Field staff lock a sliding camera jaw with their fingers, with no tool. Design the screw.

- It passes a 4.4 mm hole in the jaw and a slot behind it, into a captive M4 nut 2 mm thick.
- From the face where the head bears, the nut begins at 4.7 mm and ends at 6.7 mm. The slot is open at the back, and the end may stand out a little there.
- The jaw's top plate lies 19 mm below the screw's axis, so fingers and head must fit above it.
- The head bears on printed plastic.
- Outdoors, handled often. Ten a year, one on each craft.

Finger torque is the limit, so the head is made wide. At 16 mm diameter, fingers pushing about 10 N on opposite sides give 0.16 N m. At a friction of 0.2 the M4 thread takes 0.0005 N m for each newton of clamping, and the wide head, which rubs about 5 mm from the axis, takes 0.2 x 0.005 = 0.001 N m more. That clamps with roughly 0.16 / 0.0015 = 110 N. The same width spreads the force on the plastic and leaves 11 mm to the jaw's plate below.

The stud is 9 mm long, so it passes the nut by 2.3 mm and every thread of the nut is used. A 3 mm neck under the head gives the threading tool room to run out, and the head then seats flat.

It is turned from 6061-T6 bar, light and easy to thread. Six curved grooves, 1 mm wide and 0.4 mm deep, are milled in the 4.5 mm thick head's face. They add no grip, as fingers turn the head by its rim. Were the rim smooth and wet, at a friction of 0.2, the 10 N push would need a pinch of 50 N, so the rim has a straight knurl of 0.8 mm pitch, whose ridges press into the skin and hold by more than friction. The knurl runs out in a 0.6 mm chamfer at each end, which keeps its ridges off the plastic. It is rolled before anodising, to 16 mm over the ridges. Black anodising protects it from handling and weather.

The model, in CadQuery:

```python
"""Thumb screw."""

import math

import cadquery as cq

KNOB_D, KNOB_H, KNOB_STUD, KNOB_RELIEF = 16, 4.5, 9, (3, 1.3)
KNOB_GROOVES, KNOB_GROOVE_R, KNOB_GROOVE = [(-5.5, 30), (-3.5, 52), (-1.5, 68), (0.5, 72), (2.5, 62), (4.5, 38)], 9, (1, 0.4)
KNURL_RIDGES, KNURL_V = 63, 0.5  # a pitch of 0.8 round the rim; side of the square that cuts each V, 0.35 deep


def section(points):
    """Half section of a round piece about z, as (radius, height)."""
    return cq.Workplane("XZ").polyline(points).close()


def knob_groove(y, arc):
    """Round-ended arc slot, lowest at y on its centre line, cut down from the top of the knob."""
    half, w = math.radians(arc / 2), KNOB_GROOVE[0] / 2
    inner, outer = KNOB_GROOVE_R - w, KNOB_GROOVE_R + w
    s, c, yc = math.sin(half), math.cos(half), y + KNOB_GROOVE_R
    end_x, end_y = KNOB_GROOVE_R * s + w * c, yc - KNOB_GROOVE_R * c + w * s
    return (
        cq.Workplane("XY", origin=(0, 0, KNOB_H))
        .moveTo(-outer * s, yc - outer * c)
        .threePointArc((0, yc - outer), (outer * s, yc - outer * c))
        .threePointArc((end_x, end_y), (inner * s, yc - inner * c))
        .threePointArc((0, yc - inner), (-inner * s, yc - inner * c))
        .threePointArc((-end_x, end_y), (-outer * s, yc - outer * c))
        .close()
        .extrude(-KNOB_GROOVE[1])
    )


neck, relief = KNOB_RELIEF[0] / 2, KNOB_RELIEF[1]
knob = section([(0, KNOB_H), (KNOB_D / 2 - 0.6, KNOB_H), (KNOB_D / 2, KNOB_H - 0.6), (KNOB_D / 2, 0.6), (KNOB_D / 2 - 0.6, 0), (neck, 0), (neck, -relief),
                (2, -relief), (2, 0.5 - KNOB_STUD), (1.5, -KNOB_STUD), (0, -KNOB_STUD)]).revolve(360, (0, 0, 0), (0, 1, 0))

# Straight knurl, which runs out in the chamfers and leaves the bearing face whole
knurl = (
    cq.Workplane("XY")
    .polarArray(KNOB_D / 2, 180 / KNURL_RIDGES, 360, KNURL_RIDGES)
    .polygon(4, KNURL_V * math.sqrt(2))
    .extrude(KNOB_H)
)
knob = knob.cut(knurl)

for y, arc in KNOB_GROOVES:
    knob = knob.cut(knob_groove(y, arc))

result = knob
```
